- Closes the rear of a robot joint over its electronics, and comes off for service.
- Datum: the point where the housing's axis meets its end face. That face slants 15° to the axis's square plane. The housing is 150 mm outside, 140 inside.
- A foam ring 2 mm thick lies on the face and seals when squeezed by about a third.
- A flat cable plate lies square to the axis, its top 4.1 above the datum. Through it, four M3 threads are reached on a 94 circle, at 45° to the slope.
- Wiring near the axis rises 12 above the datum.
- Needed: 400 a year.
- Indoor dust, and people who may be brushed by the moving arm.

A light closed shell with bosses inside suits moulding, and 400 a year carries a simple two-part mould. ABS at 2.4 mm wall is stiff enough for a cover that bears no load.

Walls, bosses and pockets are drafted about 1° along the joint's axis, so the slanted cap leaves the mould in one straight pull. Its top runs parallel to the seam, 24 mm above it along the axis, which clears the wiring. A 12 mm radius rounds the edge that people can meet.

Four bosses, 9.6 mm at the foot, stand on the cable plate. They, and not the screws' torque, set how far the rim presses the foam: from 2 to 1.3 mm. The screw heads sit down in drafted pockets over 2 mm floors, so short M3 screws serve at both the low and the high side.

The skirt stands 0.6 mm proud of the housing at the datum. The top has a shallow round field 78 mm across.

The part in build123d (millimetres):

```python
"""Cap 32. z = 0 is the housing's far end, at the seam with the next link. The brief's datum lies on the axis at z = 149; +z runs out through the cap's top, and the slanted face rises toward +x."""

import math
from dataclasses import dataclass
from build123d import *

CLEAR = {3: 3.4, 4: 4.5, 5: 5.5, 6: 6.6, 8: 9, 10: 11}  # ISO 273, medium
WELL, WELL_EDGE = {3: 7, 4: 9.2}, 0.8  # drill over an ISO 10642 head that lies deep, and the least metal beside it
EDGE = 0.5  # lead-in chamfer
UP = (Align.CENTER, Align.CENTER, Align.MIN)
DOWN = (Align.CENTER, Align.CENTER, Align.MAX)
FLIP = Rot(180, 0, 0)


def bolt_circle(diameter, count, z, start=0.0, facing=1):
    """Places round a circle; their z points out of the face that they stand on."""
    return [Rot(0, 0, start + k * 360 / count) * Pos(diameter / 2, 0, z) * (Location() if facing > 0 else FLIP) for k in range(count)]


SEAM = 1  # gap between two links
BAND_T = 1
CAP_WALL, CAP_BEAD, CAP_DRAFT, CAP_BOSS = 2.4, 0.6, 1, 9.6
CAP_FIELD, CAP_FIELD_DEPTH = 0.52, 0.5  # the round field in a cap's top: its share of the barrel's diameter, and its depth
GASKET_FITTED = 1.3
BOARD_T, CABLE_PLATE_T = 1.6, 1.5
SHAFT_BEARING_W = 7
TUBE_BEARING_W = 4
SEAL_W = 4
SEAL_WEB = 1
SHIM_T, END_PLAY = 0.45, 0.05  # the motor shaft lies between two shoulders; the shim is picked to leave this play
TUBE_BOND = 0.03
ENCODER_T = 2
ENCODER_GAP = 0.7
ENCODER_ROOM = 6
STANDOFF_H = 8
RACE_PROUD = 0.15  # the output bearing's rings stand over their seats, so that the screws clamp them
LINER_T = 0.5
SENSOR_SPIGOT = 2


@dataclass(frozen=True)
class JointSize:
    """One size of joint. z = 0 is the housing's face at the seam, +z runs toward the cap and +x toward the stub.
    A screw set is (thread, length, count, circle)."""

    number: int  # of the strain wave set
    ratio: int
    rated: float  # N m at the output
    peak: float
    speed: float  # degrees a second
    barrel: float
    wall: float
    stub_z: float
    cap: tuple  # seam height on the axis, seam slope, top height, top slope, edge radius
    band: float
    socket: float
    disc: float  # thickness of the output flange
    boss: float  # the torque sensor's flange, on which the output seal runs
    neck: tuple  # the torque sensor's measuring tube: outside, wall, and the height at which it ends
    radial_screws: tuple
    seat: float  # bore of the housing that takes the cartridge's flange
    cartridge: float
    clamp: float  # thickness of the clamp ring
    clamp_screws: tuple
    disc_screws: tuple
    cup_screws: tuple
    spline_screws: tuple
    dowel: tuple  # one clocks the cartridge in its casting, one the output flange on the torque sensor
    output_seal: float  # its outside
    output_bearing: tuple  # bore, outside, width, static kN, grams
    spline: tuple  # outside, width, pitch diameter, cup length, boss, boss bore, grams
    tube: tuple  # its turned seats, bore, outside as drawn
    hub_bore: float  # of the brake hub, nominal: the outside of the cable tube's bearing
    shaft_bearing: tuple  # bore, outside, seal outside, grams
    shaft_end: float  # seat of the wave generator
    shaft_fit: float  # its interference, and the brake hub's: twice the tolerances of a ground seat and an H6 bore
    v_ring: tuple  # outside, fitted width
    motor: tuple  # outside, stack, length, stator bore, rotor bore, bare rim, N m, grams
    can: float  # outside of the motor housing
    lead_slot: float  # width of the way for the motor's leads
    brake: tuple  # outside, height, N m, grams
    encoder: float  # outside of its rings
    standoff_circle: float
    board: str

    @property
    def bearing_back(self):
        return self.clamp + self.output_bearing[2]

    @property
    def flange_back(self):
        return round(self.clamp_screws[1] - 0.8 * self.clamp_screws[0] + 0.2)

    @property
    def cup_z(self):
        return self.bearing_back + (4 if self.number > 17 else 3)

    @property
    def spline_z(self):
        return self.cup_z + self.spline[3]

    @property
    def motor_face(self):
        return self.spline_z + self.spline[1]

    @property
    def front_bearing(self):
        return self.motor_face + 3 + SEAL_W + SEAL_WEB

    @property
    def end_winding(self):
        return (self.motor[2] - self.motor[1]) / 2

    @property
    def stack_z(self):
        return self.front_bearing + SHAFT_BEARING_W + 1 + self.end_winding

    @property
    def winding_back(self):
        return self.stack_z + self.motor[1] + self.end_winding

    @property
    def rear_bearing(self):
        return self.stack_z + self.motor[1] + 3

    @property
    def brake_z(self):
        return self.rear_bearing + SHAFT_BEARING_W + SHIM_T + END_PLAY + 2

    @property
    def brake_top(self):
        return self.brake_z + self.brake[1]

    @property
    def encoder_z(self):
        return self.brake_top + ENCODER_GAP

    @property
    def tube_bearing_z(self):
        return self.encoder_z + ENCODER_T - TUBE_BEARING_W

    @property
    def shaft_back(self):
        return self.tube_bearing_z - EDGE

    @property
    def nut_z(self):
        return self.encoder_z + 2 * ENCODER_T + ENCODER_GAP

    @property
    def hub_seat(self):
        """The brake hub's bore as ground: the shaft's rear end is pressed into it, and the tube's bearing bonded."""
        return self.hub_bore + TUBE_BOND

    @property
    def board_z(self):
        return self.brake_top + ENCODER_ROOM

    @property
    def plate_z(self):
        return self.board_z + BOARD_T + STANDOFF_H

    @property
    def tube_end(self):
        return self.board_z + BOARD_T + 1

    @property
    def rollers(self):
        """Circle of the output bearing's rollers."""
        return sum(self.output_bearing[:2]) / 2 - 0.5

    @property
    def hub_face(self):
        return self.clamp + SENSOR_SPIGOT + RACE_PROUD

    @property
    def neck_bore(self):
        return self.neck[0] - 2 * self.neck[1]

    @property
    def gauge_z(self):
        return (self.clamp + SENSOR_SPIGOT + self.neck[2]) / 2

    @property
    def flange_face(self):
        return -SEAM - self.disc

    @property
    def link_bore(self):
        """Of the driven link, behind its socket."""
        return self.socket - 7

    @property
    def cup_floor(self):
        return self.cup_z + round(0.084 * self.spline[2], 1)

    @property
    def spline_flange(self):
        """Front of the flange into which the circular spline is screwed."""
        return self.motor_face - self.spline_screws[1]

    @property
    def lined(self):
        """Bore of the cable tube's liner."""
        return self.tube[1] - 2 * LINER_T

    @property
    def throat(self):
        return self.cartridge + 1

    @property
    def ring_back(self):
        return self.flange_back + 3 * self.clamp_screws[0] + 3

    @property
    def groove(self):
        return self.barrel - 2 * BAND_T

    @property
    def screw_line(self):
        """From a socket's end to its radial screws."""
        return max(self.disc / 2, WELL[self.radial_screws[0]] / 2 + WELL_EDGE)


SIZE_32 = JointSize(
    32, 160, 280, 380, 120, barrel=150, wall=5, stub_z=89, cap=(149, 15, 173, 15, 12), band=11.5, socket=132, disc=11, boss=94, neck=(56, 2.1, 16),
    radial_screws=(4, 12, 12), seat=140, cartridge=120, clamp=7, clamp_screws=(4, 30, 12, 131), disc_screws=(6, 25, 8, 68),
    cup_screws=(8, 20, 8, 42), spline_screws=(5, 25, 12, 100), dowel=(4, 12), output_seal=108, output_bearing=(80, 120, 16, 42.1, 700),
    spline=(110, 14, 81.3, 24, 56, 28, 890), tube=(25, 22, 26), hub_bore=32, shaft_bearing=(40, 52, 47, 33), shaft_end=36, shaft_fit=0.055, v_ring=(33, 6),
    motor=(85, 23, 34, 63, 51, 2.2, 2.4, 652), can=102, lead_slot=10, brake=(86, 14, 2.5, 430), encoder=44, standoff_circle=94, board="large")


def slanted(height, slope):
    """A plane across the barrel that rises toward the stub."""
    return Plane(Pos(0, 0, height) * Rot(0, -slope, 0))


def cap_body(j, inset=0.0):
    """The cap's outside, or with an inset its hollow, run on below the seam."""
    seam, seam_slope, top, top_slope, edge = j.cap
    low = seam - j.barrel / 2 * math.tan(math.radians(seam_slope)) - 6
    radius = j.barrel / 2 + CAP_BEAD + (seam - low) * math.tan(math.radians(CAP_DRAFT)) - inset
    with BuildPart() as body:
        with BuildSketch(Plane.XY.offset(low)):
            Circle(radius)
        extrude(amount=j.barrel, taper=CAP_DRAFT)
        split(bisect_by=slanted(top, top_slope).offset(-inset), keep=Keep.BOTTOM)
        fillet(body.faces().filter_by(GeomType.PLANE).sort_by(Axis.Z)[-1].edges(), edge - inset)
        if not inset:
            with Locations(slanted(top, top_slope).location):
                Cone(CAP_FIELD * j.barrel / 2 - 3 * CAP_FIELD_DEPTH, CAP_FIELD * j.barrel / 2, CAP_FIELD_DEPTH, align=DOWN, mode=Mode.SUBTRACT)
    return body.part


def standoff_places(j, z):
    return bolt_circle(j.standoff_circle, 4, z, 45)


def cap_seat(j):
    """Height of the cap screws' seats."""
    return j.plate_z + CABLE_PLATE_T + 2


def cap_pockets(j):
    """Drafted pockets for the cap's screw heads, with their holes."""
    with BuildPart() as pockets:
        with Locations(*standoff_places(j, cap_seat(j))):
            Cone(3.1, 3.7, 36, align=UP)
            Cylinder(CLEAR[3] / 2, 2, align=DOWN)
    return pockets.part


def cap_bosses(j):
    """They stand on the cable plate"""
    with BuildPart() as bosses:
        with Locations(*standoff_places(j, j.plate_z + CABLE_PLATE_T)):
            Cone(CAP_BOSS / 2, CAP_BOSS / 2 + 0.6, 36, align=UP)
        add(cap_body(j, CAP_WALL / 2), mode=Mode.INTERSECT)
    return bosses.part


def cap_rim(j):
    return slanted(*j.cap[:2]).offset(GASKET_FITTED)


j = SIZE_32

with BuildPart() as cap:
    add(cap_body(j))
    add(cap_body(j, CAP_WALL), mode=Mode.SUBTRACT)
    split(bisect_by=cap_rim(j), keep=Keep.TOP)
    add(cap_bosses(j))
    add(cap_pockets(j), mode=Mode.SUBTRACT)

result = cap.part
```
